Two hand openings in the sloping nose of a harvester head must be closed against sawdust and branches, yet open quickly for cleaning. One cover does both, so 40 are made a year. Measured from the middle of the slope's lower edge, across and up, the openings are 84 x 70 mm with centres at (±105, 68). Threads for M10 screws lie at (±168, 20) and (±197, 116). A pair of cylinder lugs stands on the slope, their outer faces 43.5 mm from the middle, from 59 mm up. The flat part of the slope ends at 154 mm and is 472 mm wide at its foot.

The cover lies flat on the slope and carries no load but knocks, so it is a plain 4 mm sheet of S355, cut by laser with no bends.

A single piece has four screws where two small covers would need more, and there is less to lose in the forest. The lugs stand in its way, so a notch 103 mm wide comes down from the top edge between the two halves. It clears the lugs by 8 mm at the sides and about 5 mm below. The strip under the notch, 49 mm high, joins the halves.

The sheet laps the openings by 11.5 mm beside the notch and by about 30 mm above and below. It ends at 134 mm up the slope, 20 mm short of the bend, so it lies flat. Its outer edges follow the nose, wider at the top, and keep at least 15 mm from each screw's centre. The 11 mm holes allow for weld nuts that are slightly out of place.

The model, in CadQuery:

```python
"""Hood cover."""

import cadquery as cq

CLEAR = {3: 3.4, 4: 4.5, 5: 5.5, 6: 6.6, 8: 9, 10: 11, 12: 13.5, 16: 17.5}
LUG_T = 10
ANCHOR_GAP = 67
COVER_T = 4
HOOD_SCREWS = [(-168, 20), (168, 20), (-197, 116), (197, 116)]  # across, and up the slope


def both_sides(half):
    """The right half of an outline, followed by its mirror image."""
    return [*half, *((-x, y) for x, y in reversed(half))]


lugs = ANCHOR_GAP / 2 + LUG_T + 8
cover = (
    cq.Workplane("XY")
    .polyline(both_sides([(204, 5), (216, 134), (lugs, 134), (lugs, 54)]))
    .close()
    .extrude(COVER_T)
)
cover = cover.edges("|Z").filter(lambda e: abs(e.Center().x) > 100).fillet(8)
cover = cover.edges("|Z").filter(lambda e: abs(e.Center().x) < 100).fillet(6)
cover = (
    cover.faces(">Z")
    .workplane(origin=(0, 0, 0))
    .pushPoints(HOOD_SCREWS)
    .hole(CLEAR[10])
)

result = cover
```
